- Closes the larger inspection opening on top of a gearbox, tight against splashing oil, and carries its breather, through which oil is also filled in.
- Datum: the middle of the opening, which is about 148 mm in x and 194 mm in y.
- Seat: a machined rim with four M8 threads at x ±110, y ±103, and a 2 mm rubber gasket that is pressed to 1.6 mm.
- Breather: M20 x 1.5, thread 12 mm long, at (-48, 10).
- Eye bolt: M12 with a 20 mm shank, at (87, 25). Gasket and rim have a 14 mm hole below it.
- The machine's hood is lifted off over the closed hatch. Its window reaches from x -137 to 127 and y -122 to 122.
- No pressure inside.
- Yearly need: 120.

This is a flat S235 plate, 260 x 240 x 12 mm, cut out, drilled and tapped. It stays 2 mm inside the hood's window on every side, so the hood can come off while the gearbox remains closed.

The thickness comes from the breather. Its thread is 12 mm long, and in 12 mm of plate all of it holds, without a welded boss that could distort the sealing face. The plate is not stiff enough, though, to press the gasket with the four corner screws alone, which stand 220 and 206 mm apart. Solid rubber takes at least 1 MPa to go from 2 to 1.6 mm, which is 48 N per millimetre where the gasket is 48 mm wide. Over 206 mm that would bow a 50 mm strip of the plate by about 0.7 mm, more than the 0.4 mm by which the gasket is to be pressed, so oil could seep out halfway between the screws. The plate therefore has holes for four more M8 screws, at (±110, 0) and (0, ±107) from the middle of the opening. Over half the span the same strip bows by only 0.05 mm. At the same four places the designer of the gearbox case is asked for M8 threads in the rim, as deep as those in the corners, and the gasket's designer for 9 mm holes.

The eight screw holes are 9 mm and countersunk, so the M8 heads lie flush and nothing but breather and eye bolt stands up. The eye bolt has an M12 thread through the plate; the rest of its shank runs free in the hole below. It may lift only the hatch, which weighs about 6 kg. The gearbox must not hang from it: it stands 87 mm in x and 143 mm in y off the middle of the case, so the gearbox would tip. The plate is therefore stamped "HATCH ONLY" in 6 mm letters, between the eye bolt and the breather.

The corners have a radius of 4 mm.

The part in OpenSCAD (millimetres):

```openscad
// Large hatch. x and y are the machine's: the middle of the opening lies at (-187, -10). z = 0 is the plate's underside.

$fn = 96;
eps = 0.01;

CLEAR_8 = 9;

CASE_X = [-312, -62];
OIL_PLUG = 20;
HATCH_X = [-322, -62];
HATCH_T = 12;
HATCH_Y = [-130, 110];
BREATHER = [-235, 0];
CASE_EYE = [-100, 15];

module rect(us, vs, r = 0) {
    translate([us[0] + r, vs[0] + r])
        offset(r = r)
            square([us[1] - us[0] - 2 * r, vs[1] - vs[0] - 2 * r]);
}

module block(xs, ys, zs, r = 0) {
    translate([0, 0, zs[0]])
        linear_extrude(zs[1] - zs[0])
            rect(xs, ys, r);
}

module drill(d, span, spots = [[0, 0]]) {
    for (spot = spots)
        translate([spot[0], spot[1], span[0] - eps])
            cylinder(d = d, h = span[1] - span[0] + 2 * eps);
}

module countersink(d, top, spots) {
    for (spot = spots)
        translate([spot[0], spot[1], top - 1.12 * d])
            cylinder(r1 = 0, r2 = 1.12 * d + eps, h = 1.12 * d + eps);
}

// Four in the corners and four halfway between them, so that the plate presses the gasket all round.
function hatch_screws(ys) = concat(
    [for (u = [CASE_X[0] + 15, CASE_X[1] - 15], v = [ys[0] + 17, ys[1] - 17]) [u, v]],
    [for (u = [CASE_X[0] + 15, CASE_X[1] - 15]) [u, (ys[0] + ys[1]) / 2]],
    [for (v = [ys[0] + 13, ys[1] - 13]) [(CASE_X[0] + CASE_X[1]) / 2, v]]
);

difference() {
    block(HATCH_X, HATCH_Y, [0, HATCH_T], r = 4);
    drill(CLEAR_8, [0, HATCH_T], hatch_screws(HATCH_Y));
    countersink(8, HATCH_T, hatch_screws(HATCH_Y));
    drill(OIL_PLUG, [0, HATCH_T], [BREATHER]);
    drill(12, [0, HATCH_T], [CASE_EYE]);  // "HATCH ONLY" is stamped between it and the breather
}
```
